A motor's oil manifold is a brazed pack of flat layers, 125 mm across. This layer leads oil inward from seven outer windows to seven inner ones. Two identical pieces lie together, so 20,000 are needed a year.

Angles are from one bolt, counter-clockwise seen from the shaft end; everything repeats seven times.
- Layer in front: 8 mm windows at 34 mm radius, 30°.
- Layer behind: 8 mm windows at 21 mm radius, 90°.
- Both neighbours have a 25 mm central hole for a moving link and oil.
- Bolts: 9.53 mm at 49 mm radius, 0°. They centre the pack, and oil passes on their inner side.
- Three channels share 57 L/min at a time, at up to 155 bar against their neighbours.
- Fitters must see at the rim which layer this is and which way it faces.

Flat layers in this number are a stamping job, and soft DC01 punches and brazes well.

Each channel is an arc, 6 mm wide, from the outer window to the inner one. With two 4 mm pieces together it is 8 mm deep, and 57 L/min through three channels moves at 6.6 m/s. A single 4 mm layer would double that.

Neighbouring channels overlap in angle, since each turns 60° and they repeat every 51.4°. The arc keeps at least 4.1 mm between them, and more to the bolt openings. That is one sheet thickness, which the punch needs. The 8 mm windows of the layers in front and behind are wider than the channels, so beside them the brazed land narrows to 3.1 mm, still enough to seal.

The bolt openings are 9.75 mm wide to centre on the bolts, and stretched 3 mm inward for the oil. A shallow notch in the rim at 90°, 1.2 mm deep, identifies the layer and its side.

The part in OpenSCAD (millimetres):

```openscad
// Manifold rear channel plate.

$fn = 192;

STACK_D = 125;
CHANNEL_T = 4;
BOLT_R = 49;
SLOT_INNER_R = 46;
GUIDE_W = 9.75;  // a close fit on the 9.53 mm bolts, which centre the layer
ROLLERS = 7;
LINK_HOLE = 25;
WINDOW_R = 21;
CHAMBER_PORT_R = 34;
CHANNEL_W = 6;
TRANSFER_TURN = 30;
WINDOW_TURN = 90;
NOTCH_R = 4;  // each kind of layer has its notch in the rim, which shows its place and side in the pack
NOTCH_DEPTH = 1.2;
NOTCH_TURN = 90;
eps = 0.01;

function polar(radius, angle) = radius * [cos(angle), sin(angle)];

// Points of an arc, without its last one, where the next arc begins.
function arc(centre, radius, from, to, steps = 48) =
    [for (i = [0 : steps - 1]) centre + polar(radius, from + (to - from) * i / steps)];

// Centre of the circle through three points.
function circle_centre(p, q, s) =
    let (u = q - p, v = s - p)
    p + [v.y * (u * u) - u.y * (v * v), u.x * (v * v) - v.x * (u * u)] / (2 * cross(u, v));

// The disc of the stack, with its seven oblong bolt openings.
module stack_plate(bore, slot) {
    difference() {
        circle(d = STACK_D);
        circle(d = bore);
        for (i = [0 : ROLLERS - 1])
            rotate(i * 360 / ROLLERS)
                hull()
                    for (r = [SLOT_INNER_R, BOLT_R])
                        translate([r, 0])
                            circle(d = slot);
    }
}

// An arc-shaped slot with round ends.
module channel(start, end, end_r) {
    p = polar(CHAMBER_PORT_R, start);
    q = polar((CHAMBER_PORT_R + end_r) / 2, (start + end) / 2);
    s = polar(end_r, end);
    c = circle_centre(p, q, s);
    r = norm(p - c);
    a = atan2(p.y - c.y, p.x - c.x);
    b = atan2(s.y - c.y, s.x - c.x);
    polygon(concat(
        arc(c, r + CHANNEL_W / 2, a, b),
        arc(s, CHANNEL_W / 2, b, b + 180),
        arc(c, r - CHANNEL_W / 2, b, a),
        arc(p, CHANNEL_W / 2, a + 180, a + 360)
    ));
}

linear_extrude(CHANNEL_T)
    difference() {
        stack_plate(LINK_HOLE, GUIDE_W);
        for (i = [0 : ROLLERS - 1])
            rotate(i * 360 / ROLLERS)
                channel(TRANSFER_TURN, WINDOW_TURN, WINDOW_R);
        translate(polar(STACK_D / 2 + NOTCH_R - NOTCH_DEPTH, NOTCH_TURN))
            circle(NOTCH_R);
    }
```
